- Front half of a tilting camera's housing on a small drone. It holds the lens and closes on the rear half round both pivots.
- Datum: where lens axis and tilt axis cross, which is also the seam; x to the left, mm.
- Rear half: rim 25 wide and 23 high with 3.6 corner cuts. Four 1.6 screws come from behind at (±8.3, ±7.3) and reach 3.7 past the seam. Two ribs in it carry the back of the camera module, 6.6 behind the seam.
- Lens barrel: 15.6 across, to 9.9 ahead.
- Left pivot: ball bearing 8 across, 2 wide, from x 9.6 to 11.6, on a pin that is 5.9 across outside it. The pin is hollow, and the camera's lead, 1.1 thick, runs out through it from inside the housing.
- Right pivot: motor hub 5 deep and 4 high, driving the housing with up to 10 mN·m; a 6.6 flange sits behind the wall at x −11.3.
- Lens bezel: 21.6 across, with a 19.46 bore that overlaps the housing from 7.6 to 8.6 ahead, and a 2.1 keyway at the bottom.
- Outdoor use, knocks. The motor's face is at x −12.55 and the yoke at 13.
- 200,000 a year.

This half centres the lens, and bearing and motor hub take their line from it, so it is moulded in PC, which is tough and shrinks little and evenly. Walls are 1.1 mm.

The seam runs through the tilt axis. Each half therefore has half of the 8 mm bearing seat and half of the hub's flats, and the screws close them without a cap. The hub's flats carry the torque. The bearing sits in a solid block, which is also where the mould is gated, so the thickest place is packed last.

Ahead of the seam the body narrows by 1.5° and blends through a cone into a round snout. A spigot 19.4 mm across and 1 mm long centres the bezel, and a 2 mm key below sets its angle. The lens bore is 15.8 mm, which leaves room to bond the barrel in. It is only 1.1 mm long and has no shoulder, so it centres the barrel to 0.1 mm but sets neither its squareness nor its depth: the two ribs in the rear half do that. Once the halves are screwed together, the camera module must be pressed back on these ribs, which puts the barrel's front 9.9 mm ahead, until the adhesive has set. Four corner bosses have 1.25 mm pilot holes, 4.3 mm deep, for thread-forming screws.

The part in CadQuery (millimetres):

```python
"""Camera front."""

import math
import cadquery as cq

SIDES = (1, -1)
DRAFT = 1.0
PILOT_16 = 1.25
CAMERA_X = 12.5
CAMERA_Z = 11.5
CAMERA_CHAMFER = 3.6
SNOUT = ((16, 2.4), (11, 6.3))  # radius and depth of the cone that blends the body into the snout
BEZEL_D = 21.6
BEZEL_Y = (-8.6, -11)
LENS_D = 15.6
BEZEL_PILOT, BEZEL_KEY = (19.4, 1), 2  # the bezel goes over a spigot of the snout, and is keyed at the bottom
CAMERA_SCREW = (8.3, 7.3)
IDLER = (5, 8, 2)  # ball bearing MR85


def slope(degrees):
    return math.tan(math.radians(degrees))


def block(u, v, w, r=0, draft=DRAFT):
    """A block along y with corner radius r. It has the sizes u and v at w[0], and narrows by its draft toward w[1]."""
    sections = []
    for y in w:
        less = abs(y - w[0]) * slope(draft)
        section = cq.Sketch().rect(abs(u[1] - u[0]) - 2 * less, abs(v[1] - v[0]) - 2 * less)
        if r:
            section = section.vertices().fillet(r - less)
        sections.append(section.moved(cq.Location((sum(u) / 2, sum(v) / 2, -y))))
    return cq.Workplane("XZ").placeSketch(*sections).loft(ruled=True)


def turned(profile):
    """A profile of (radius, depth) points revolved about the lens's axis."""
    return (
        cq.Workplane("XY")
        .polyline([(radius, -depth) for radius, depth in profile])
        .close()
        .revolve(360, (0, 0, 0), (0, 1, 0))
    )


CAMERA_SCREWS = [(side * CAMERA_SCREW[0], end * CAMERA_SCREW[1]) for side in SIDES for end in SIDES]
CAMERA_WALL = 1.1
IDLER_X = (CAMERA_X - 0.9 - IDLER[2], CAMERA_X - 0.9)
HUB_FLATS = (5, 4)


def camera_section(inset, y):
    """The body across the lens's axis: a rectangle with cut corners, which narrows away from the seam."""
    less = inset + abs(y) * slope(1.5)
    x, z, cut = CAMERA_X - less, CAMERA_Z - less, CAMERA_CHAMFER - less * (2 - math.sqrt(2))
    left = [(x - cut, -z), (x, cut - z), (x, z - cut), (x - cut, z)]
    corners = left + [(-u, -v) for u, v in left]
    section = cq.Sketch().polygon([*corners, corners[0]]).vertices().fillet(3 - less)
    return section.moved(cq.Location((0, 0, -y)))


def camera_nose(profile, inset=0.0):
    """The body ahead of the seam, within a turned profile."""
    sections = [camera_section(inset, y) for y in (0, BEZEL_Y[0] - 1)]
    body = cq.Workplane("XZ").placeSketch(*sections).loft(ruled=True)
    return body.intersect(profile.rotate((0, 0, 0), (0, 1, 0), -45))


(pilot, lap), face = BEZEL_PILOT, -BEZEL_Y[0]

room = camera_nose(
    turned([
        (0, 0),
        (SNOUT[0][0], 0),
        (SNOUT[0][0], SNOUT[0][1] - 1.5),
        (LENS_D / 2 + 0.7, SNOUT[1][1] + 0.4),
        (LENS_D / 2 + 0.6, face - CAMERA_WALL),
        (0, face - CAMERA_WALL),
    ]),
    inset=CAMERA_WALL,
)
# The four bosses for the screws, each run into its corner.
for x, z in CAMERA_SCREWS:
    room = room.cut(
        block((x - math.copysign(1.9, x), 2 * x), (z - math.copysign(1.9, z), 2 * z), (-face, 0), r=1.9)
    )
room = room.cut(block((IDLER_X[0] - 1.2, CAMERA_X - 0.5), (-7, 7), (-12, 0), draft=0.6))

snout = (
    turned([
        (0, 0),
        (SNOUT[0][0], 0),
        *SNOUT,
        (BEZEL_D / 2 + 0.05, face - lap),
        (pilot / 2, face - lap),
        (pilot / 2 - 0.02, face),
        (0, face),
    ])
    .edges(cq.selectors.BoxSelector((-1, -SNOUT[1][1] - 0.1, -1), (1, -SNOUT[1][1] + 0.1, 1)))
    .fillet(2)
)
key = block((-BEZEL_KEY / 2, BEZEL_KEY / 2), (-pilot / 2 - 0.75, 1 - pilot / 2), (lap - face, 0.1 - face))
lens = cq.Workplane("XZ").circle(LENS_D / 2 + 0.1).extrude(face)
pilots = cq.Workplane("XZ").pushPoints(CAMERA_SCREWS).circle(PILOT_16 / 2).extrude(4.3)

# What the two halves close round: the flats of the motor's hub on the right, the bearing on the left.
hub = cq.Workplane("YZ", origin=(-CAMERA_X - 1, 0, 0)).rect(*HUB_FLATS).extrude(3)
bearing = (
    cq.Workplane("YZ", origin=(IDLER_X[0] - 0.2, 0, 0))
    .circle(IDLER[1] / 2)
    .extrude(IDLER[2] + 0.2)
)
bearing_bore = cq.Workplane("YZ", origin=(8, 0, 0)).circle((IDLER[1] - 1.2) / 2).extrude(CAMERA_X + 1 - 8)

result = (
    camera_nose(snout)
    .union(key)
    .cut(room)
    .cut(lens)
    .cut(pilots)
    .cut(hub)
    .cut(bearing)
    .cut(bearing_bore)
)
```
